The rotor core of an eight-pole servo motor is stacked from this sheet, in three packs of 25.5 mm. All the packs sit on one 24 mm shaft seat with a single straight key, 6 mm wide, whose top is 13.5 mm from the axis. To cancel cogging, each pack's poles must stand 5° on from those of the pack before. Every pole carries a magnet with a flat back, 16 mm wide and 4 mm thick at the middle, whose outer face lies on a 25.5 mm radius. The magnets are bonded on and must be placed without a fixture. The rotor turns at 5000 rpm, should have little inertia and be easy to balance, and carries a nearly steady flux. Each pack has 51 sheets, and 6000 motors are built a year. That makes 918,000 sheets a year.

The sheet is M330-50A electrical steel, 0.5 mm thick, with bonding varnish. Steady flux causes little eddy loss, so it need not be thinner; the varnish insulates the sheets and holds each pack together. Bore, keyways, holes and outline are stamped in one compound die, which keeps them true to each other.

The 5° steps come from the sheet itself. It has three keyways at 27.5°, 247.5° and 62.5° from a pole, and each pack uses another one, so one die makes all three packs. The keyways lie near gaps between poles, two on one side of the bore and one on the other. Spread like this, the six that stay empty largely balance each other, and less is left to drill away.

Eight flats stand 21.5 mm from the axis, which puts the 4 mm magnets on their radius. Nibs 1 mm high and 16.1 mm apart place each magnet. Eight 5 mm holes at 17.5 mm radius take out inertia; they lie under the magnets' middles, where the flux parts to either side.

The model, in CadQuery:

```python
"""Rotor lamination."""

import math
import cadquery as cq

KEY = 6
TEETH = 12
POLES = 8
ROWS = 3
MAGNET_W = 16
SKEW = 360 / math.lcm(TEETH, POLES) / ROWS
ROTOR_SHEET = 0.5
FLAT_AT = 21.5
NIB_H = 1
CORE_BORE, VENT_D, VENT_R = 24, 5, 17.5
CORE_KEY_H = 4
CORE_KEY_SEAT = 2.5
CORE_KEY_PLAY = 0.1
KEYWAY_GAPS = (0, 5, 1)  # the gaps between poles that the keyways lie under, so that the empty ones balance each other
KEYWAYS = [(gap + 0.5) * 360 / POLES - (row - 1) * SKEW for row, gap in enumerate(KEYWAY_GAPS)]  # each sheet has all three, and each pack sits on another


def polar(r, angle):
    return r * math.cos(math.radians(angle)), r * math.sin(math.radians(angle))


def spun(point, angle):
    c, s = polar(1, angle)
    return point[0] * c - point[1] * s, point[0] * s + point[1] * c


def rotor_corners():
    """A flat for each magnet, between two nibs that place it."""
    half = MAGNET_W / 2 + 0.05
    pole = [(FLAT_AT + NIB_H, -half), (FLAT_AT, -half), (FLAT_AT, half), (FLAT_AT + NIB_H, half)]
    return [spun(p, k * 360 / POLES) for k in range(POLES) for p in pole]


KEYWAY_HALF, KEYWAY_TO = (KEY + CORE_KEY_PLAY) / 2, CORE_BORE / 2 + CORE_KEY_H - CORE_KEY_SEAT + 0.2

NIB_FROM = math.hypot(FLAT_AT + NIB_H / 2, MAGNET_W / 2 + 0.05)  # only the nibs' tips lie further out

part = (
    cq.Workplane("XY")
    .polyline(rotor_corners())
    .close()
    .extrude(ROTOR_SHEET)
    .edges("|Z")
    .filter(lambda e: math.hypot(e.Center().x, e.Center().y) > NIB_FROM)
    .fillet(0.3)
    .faces(">Z")
    .workplane(origin=(0, 0, 0))
    .hole(CORE_BORE)
    .polarArray(VENT_R, 0, 360, POLES)
    .hole(VENT_D)
)

keyway = (
    cq.Workplane("XY")
    .center(KEYWAY_TO / 2, 0)
    .rect(KEYWAY_TO, 2 * KEYWAY_HALF)
    .extrude(ROTOR_SHEET)
    .edges("|Z")
    .fillet(0.25)
)
for angle in KEYWAYS:
    part = part.cut(keyway.rotate((0, 0, 0), (0, 0, 1), angle))

result = part
```
